Design the leg of a welded steel workbench that stands indoors; 150 are needed a year. Measured from its lower end, it rises 838 mm to the underside of a top frame made of 50 mm square tube. Lower rails of the same tube meet its sides, centred 267 mm up. It stands on a 50 x 50 mm foot plate with an M12 thread through the middle, and the levelling foot's stud can rise 30 mm above that plate. Allow for 1,600 N downwards, when the bench rocks on two legs, and a 300 N sideways push at the top.

The leg is a plain length of 50 x 50 x 3 mm S235 tube, sawn square to 838 mm, welded in and powder coated with the frame. Its width matches the rails, so the faces lie flush for welding.

The downward load is small: 1,600 N over about 546 mm² is 3 MPa. The sideways push matters more. Above the lower rails 546 mm stands free, so the stress is 300 x 546/7,900 = 21 MPa and the top moves about 0.4 mm.

The hollow section also leaves room for the foot's stud. Gas from welding escapes through the threaded hole in the foot plate, so the leg needs no vent of its own. A square cut at each end is the only machining.

The model, in build123d:

```python
"""Leg, upright along Z; the origin is at the middle of its length, 419 above the lower end."""

from functools import cache
from build123d import *

UP = (0, 0, 1)
CUT = Mode.SUBTRACT
BENCH_H = 945
TUBE, TUBE_WALL, TUBE_R = 50, 3, 5
TOP_T = 12
FRAME_H = BENCH_H - TOP_T
FOOT_H = 33
FOOT_PLATE_T = 12
LEG_L = FRAME_H - TUBE - FOOT_H - FOOT_PLATE_T


def about(size, middle=0):
    return middle - size / 2, middle + size / 2


def sweep_straight(section, way, span, mode=Mode.ADD):
    """Extrudes a section from one end of span to the other."""
    extrude(Pos(Vector(way) * span[0]) * section, amount=span[1] - span[0], dir=way, mode=mode)


def square_tube(length, way):
    with BuildSketch(Plane(origin=(0, 0, 0), z_dir=way), mode=Mode.PRIVATE) as section:
        RectangleRounded(TUBE, TUBE, TUBE_R)
        RectangleRounded(TUBE - 2 * TUBE_WALL, TUBE - 2 * TUBE_WALL, TUBE_R - TUBE_WALL, mode=CUT)
    sweep_straight(section.sketch, way, about(length))


@cache
def make_leg():
    with BuildPart() as leg:
        square_tube(LEG_L, UP)
    return leg.part


result = make_leg()
```
